In an air-operated glue valve, a needle passes from the glue chamber up into the air cylinder. This part guides it and keeps the two apart. Heights are from the underside of the valve's body.
- Needle: ground steel, 3 mm, moving up to 2 mm, thousands of times a day.
- Bore of the body: 12 mm from z = 31.7 to 44, 10 mm from 45.7 to 54, with 30° cones below each. At z = 54 a ledge closes it but for a 4.5 mm hole.
- From below, a screwed-in sleeve, 11 outside and 5 inside, ends at z = 30.
- Glue below and air above, each up to 6 bar.
- A 2 mm drain leads out of the body at z = 42; a leak past any seal should show there.
- Cured glue must not reach the guide. The part comes out downward for cleaning.
- 400 a year.

Acetal slides well on ground steel without grease, so the part is both guide and seal holder, turned from rod.

It is 23.9 long, in 24 mm between sleeve and ledge. Each end has a recess for a 3 x 6 lip seal. Ledge and sleeve have openings smaller than 6 mm, so the seals can't escape. Between them the needle runs dry, in a 3.5 bore and above it a 3.05 guide, out of the glue's reach as long as the lower seal holds.

Outside, the part is 11.9 and then 9.9 mm across, with an O-ring of 1.5 cord on each step. Grooves 1.25 deep in the bores' size squeeze the rings by about 17%. Because of the step, the upper ring passes the wide bore and the drain without touching them.

Above the step, at z = 40 to 44, a ring-shaped space remains in the wide bore. A 1.5 mm hole at z = 42 joins the 3.5 bore to it, so a leak finds the drain however the part is turned.

With a 3.05 bore all the way, glue that passes the lower lip seal must first creep about 8 mm up the guide, through a gap of 0.025 mm, and can cure there before it shows. So the bore is opened to 3.5 mm from the lower recess at z = 33.1 up to z = 45, which leaves 0.25 mm all round the needle on the way to the hole. Leaked glue can wet the needle up to the hole's upper edge at 42.75, and the needle lifts it by up to 2 mm, to 44.75. Above the opening, 6 mm of guide remain.

CAD program (OpenSCAD, mm):

```openscad
// Seal carrier. The needle's guide lies dry between the two lip seals; with the sleeve below it unscrewed, the carrier pushes out downward with all its seals.

$fn = 96;

LEAD_IN = 0.5;
VALVE_BORES = [[14, 11], [12, 30], [10, 44]];
CARRIER_Z = [30.1, 54];
WEEP_Z = 42;
GROOVE_DEEP = 1.25;
SEAL_GROOVE_W = 2;
CARRIER_SEALS_Z = [36, 48.5];
CARRIER_STEP_Z = 40;
NEEDLE_GUIDE = 3.05;
LEAK_WAY = [3.5, 45];  // the bore's diameter below the guide, and where it ends: leaked glue reaches the drain hole without entering the guide
LIP_SEAL = [6, 3];
eps = 0.01;

// Corners of a groove in a rising outside profile.
function groove(d, root, z, width) = [
    [d, z - width / 2], [root, z - width / 2],
    [root, z + width / 2], [d, z + width / 2]
];

// A solid of revolution about z, from corners [diameter, z].
module turned(profile) {
    rotate_extrude()
        polygon([for (p = profile) [p[0] / 2, p[1]]]);
}

CARRIER_ROOTS = [for (i = [1, 2]) VALVE_BORES[i][0] - 2 * GROOVE_DEEP];

low = CARRIER_Z[0];
high = CARRIER_Z[1];
seal = LIP_SEAL[0];
seal_h = LIP_SEAL[1];
wide = VALVE_BORES[1][0] - 0.1;
narrow = VALVE_BORES[2][0] - 0.1;

difference() {
    turned(concat(
        [[seal, low], [wide, low]],
        groove(wide, CARRIER_ROOTS[0], CARRIER_SEALS_Z[0], SEAL_GROOVE_W),
        [[wide, CARRIER_STEP_Z - 1], [narrow, CARRIER_STEP_Z]],
        groove(narrow, CARRIER_ROOTS[1], CARRIER_SEALS_Z[1], SEAL_GROOVE_W),
        [
            [narrow, high - LEAD_IN], [narrow - 1, high],
            [seal, high], [seal, high - seal_h],
            [NEEDLE_GUIDE, high - seal_h], [NEEDLE_GUIDE, LEAK_WAY[1]],
            LEAK_WAY, [LEAK_WAY[0], low + seal_h],
            [seal, low + seal_h]
        ]
    ));
    translate([0, 0, WEEP_Z])
        rotate([0, -90, 0])
            cylinder(d = 1.5, h = narrow / 2 + eps);
}
```
